Two coil sides, often of different phases, lie one above the other in each slot of a motor's stator. This part keeps them apart electrically.

- The stack is 230 mm long. Radii are from the shaft's axis
- The outer coil side begins at radius 74.6 and the inner one ends at 74.0
- At radius 74.3 the slot is 6.98 mm wide between its insulating liners
- Beyond each end of the stack, a paper band parts the coil ends; it starts 3 mm out, between radii 74.1 and 74.3. No gap may open between it and this part
- It goes in edgewise through a slot mouth 2.5 mm wide, after the first coil side is laid
- Voltage peaks of 1,000 V between phases; winding class 155 °C; varnished in place
- 72,000 a year

The gap between the coil sides is 0.6 mm, and the bands at the ends take 0.2 of it. That leaves room for a 0.3 mm sheet with a little over for varnish.

Aramid paper stands more than the 155 °C class, soaks up varnish, and bends enough to be slipped through the 2.5 mm mouth. At roughly 30 kV/mm a 0.3 mm sheet breaks down near 9 kV, far above the 1,000 V peaks. Partial discharge is the closer limit and needs a test on a wound stator.

The rectangle is 10 mm wide, so that 1.5 mm at each edge folds outwards between the outer coil side and the liner. A sheet of 6.98 mm only just meets the liners. A steel-rule die can cut it a tenth or two narrower, and that opens a path round its edges, where the paper's 9 kV counts for nothing. The 12 mm of slot kept for the inner coil side takes the 10 mm sheet edgewise, and the outer coil side's loose strands give way to the 0.3 mm folds.

It is 246 mm long, 8 mm past the stack at each end, which laps the paper bands by 5 mm. At 238 mm the lap is only 1 mm, and a sheet that slips 1 mm along the slot before the varnish sets opens a gap at one end. Past the ends of the liners the folds open flat over the bands. The slots are 13 mm apart there, so neighbouring sheets don't meet. A plain rectangle nests without waste on a steel-rule die, which suits 72,000 pieces.

The model, in FreeCAD, has the sheet before it is folded, 10 mm wide and 246 mm long:

```python
"""Slot separator, drawn flat about its own centre: its length runs along y, and its underside, z = 0, lies at radius 74.3 in the slot.

In the slot its long edges fold outwards, towards +z.
"""

import math

import FreeCAD as App
import Part
from FreeCAD import Vector

SHEETS = 460
SHEET_T = 0.5
STACK_L = SHEETS * SHEET_T
SLOTS = 36
TOOTH_W = 5.4
LINER_T = 0.3
LAYERS = [(62.6, 74), (74.6, 86)]  # the coil side at the mouth, and the one at the floor
EDGE_FOLD = 1.5  # at each long edge, between the outer coil side and the liner
OVERHANG = 8  # past the stack at each end; the last 5 lap the paper band


def slot_half(r):
    """Half the slot's width at r: the teeth have parallel sides."""
    half_pitch = math.pi / SLOTS
    return r * math.tan(half_pitch) - TOOTH_W / 2 / math.cos(half_pitch)


SEPARATOR_W, SEPARATOR_L = 2 * (slot_half(LAYERS[1][0] - LINER_T) - LINER_T + EDGE_FOLD), STACK_L + 2 * OVERHANG

separator = Part.makeBox(SEPARATOR_W, SEPARATOR_L, LINER_T, Vector(-SEPARATOR_W / 2, -SEPARATOR_L / 2, 0))

result = separator
Part.show(result)
```
